Each foot of a wet climbing robot has its own small circuit board, which must be seen from outside. Design the housing that holds it on edge; the lid is separate.

Datum: centre of the housing's back, z toward the lid, y away from the foot (mm).

- The side at y=-19 stands on the foot, on two 2.9 tapping screws at x=±33.5, z=4.
- Board 53.4 x 33.4 x 1.6, corners notched by about 5; 2.2 screws at (-23.7,0) and (23.7,-7.4). Plugs stand 6 above it.
- Leads enter at both x ends, plugs already on, through slit grommets 20 wide and 8 deep at y=0, made for a 2 wall.
- The lid has 2.2 screws at (±25,±15) and squeezes 2 mm foam to 1.4.
- Depth up to 30. The board gives off 0.8 W.
- Twelve a year.

Clear PETG shows the board through the wall, so the housing needs no window to seal. It is printed solid on its back as a tray of 58 x 38 x 23 mm.

The 2 mm walls suit the grommets and leave the board 0.3 mm all round. Pillars fill the four corners where the board is notched; they carry the lid's screws in pilots that reach 7.5 mm below the rim. A post on each rises 1.4 mm past the rim, and the lid stops there with the foam correctly squeezed.

Two posts hold the board at 6.6 mm. Its plugs then end at 14.2 mm, and the grommet notches begin at 15. Leads therefore pass over the mated plugs and drop into the open notches without being threaded.

Ears 3 mm thick extend the lower side to 75 mm, so both fixing screws are driven from outside and the tray stays closed to water there.

The model, in CadQuery:

```python
"""Board hood. Its back is z = 0, and its side at -y stands on the foot."""

import cadquery as cq

CLEAR = {2.2: 2.5, 3: 3.4, 4: 4.5, 5: 5.5}  # clearance holes
SMALL_PILOT = 1.8
HOOD_SIZE = (58, 38, 23)
HOOD_WALL = 2
HOOD_R = 3
HOOD_EAR_AT = 33.5
HOOD_EAR = (8, 3)
HOOD_PILOT = 7.5
HOOD_SCREWS = (25, 15)
HOOD_CORNER = 4.8
HOOD_POST = 4.4
FOOT_BOARD_Z = 6.6
FOOT_BOARD_SCREWS = ((-23.7, 0), (23.7, -7.4))
HOOD_NOTCH = (20, 8)
GASKET_ROOM = 1.4
UP = (True, True, False)


def corners(x, y):
    return [(a * x, b * y) for a in (-1, 1) for b in (-1, 1)]


HOOD_EARS = [(HOOD_EAR[0] / 2, s * HOOD_EAR_AT) for s in (-1, 1)]


def hood_room(depth):
    """Inside the walls and the four corner posts."""
    x, y = HOOD_SIZE[0] / 2 - HOOD_WALL, HOOD_SIZE[1] / 2 - HOOD_WALL
    posts = (
        cq.Workplane("XY")
        .pushPoints(corners(x, y))
        .rect(2 * HOOD_CORNER, 2 * HOOD_CORNER)
        .extrude(depth)
        .edges("|Z")
        .fillet(HOOD_WALL)
    )
    return cq.Workplane("XY").box(2 * x, 2 * y, depth, centered=UP).cut(posts)


length, width, height = HOOD_SIZE
hood = cq.Workplane("XY").box(length, width, height, centered=UP).edges("|Z").fillet(HOOD_R)

foot_side = cq.Workplane("XZ", origin=(0, -width / 2, 0))
ears = (
    foot_side.center(0, HOOD_EAR[0] / 2)
    .rect(2 * HOOD_EAR_AT + HOOD_EAR[0], HOOD_EAR[0])
    .extrude(-HOOD_EAR[1])
    .edges("|Y and >Z")
    .fillet(HOOD_R)
)
ear_holes = (
    cq.Workplane("XZ", origin=(0, -width / 2, 0))
    .pushPoints([(x, z) for z, x in HOOD_EARS])
    .circle(CLEAR[3] / 2)
    .extrude(-HOOD_EAR[1])
)
hood = hood.union(ears.cut(ear_holes))
hood = hood.cut(hood_room(height).translate((0, 0, HOOD_WALL)))

board_posts = (
    cq.Workplane("XY")
    .pushPoints(FOOT_BOARD_SCREWS)
    .circle(HOOD_POST / 2 + 0.3)
    .extrude(FOOT_BOARD_Z)
)
board_pilots = (
    cq.Workplane("XY", origin=(0, 0, FOOT_BOARD_Z))
    .pushPoints(FOOT_BOARD_SCREWS)
    .circle(SMALL_PILOT / 2)
    .extrude(-(FOOT_BOARD_Z - 1))
)
hood = hood.union(board_posts).cut(board_pilots)

# the lid lands on these
lid_posts = (
    cq.Workplane("XY", origin=(0, 0, height))
    .pushPoints(corners(*HOOD_SCREWS))
    .circle(HOOD_POST / 2)
    .extrude(GASKET_ROOM)
)
lid_pilots = (
    cq.Workplane("XY", origin=(0, 0, height + GASKET_ROOM))
    .pushPoints(corners(*HOOD_SCREWS))
    .circle(SMALL_PILOT / 2)
    .extrude(-(HOOD_PILOT + GASKET_ROOM))
)
hood = hood.union(lid_posts).cut(lid_pilots)

# for the grommets
notch = cq.Workplane("XY", origin=(0, 0, height - HOOD_NOTCH[1])).box(length, *HOOD_NOTCH, centered=UP)
hood = hood.cut(notch)

result = hood
```
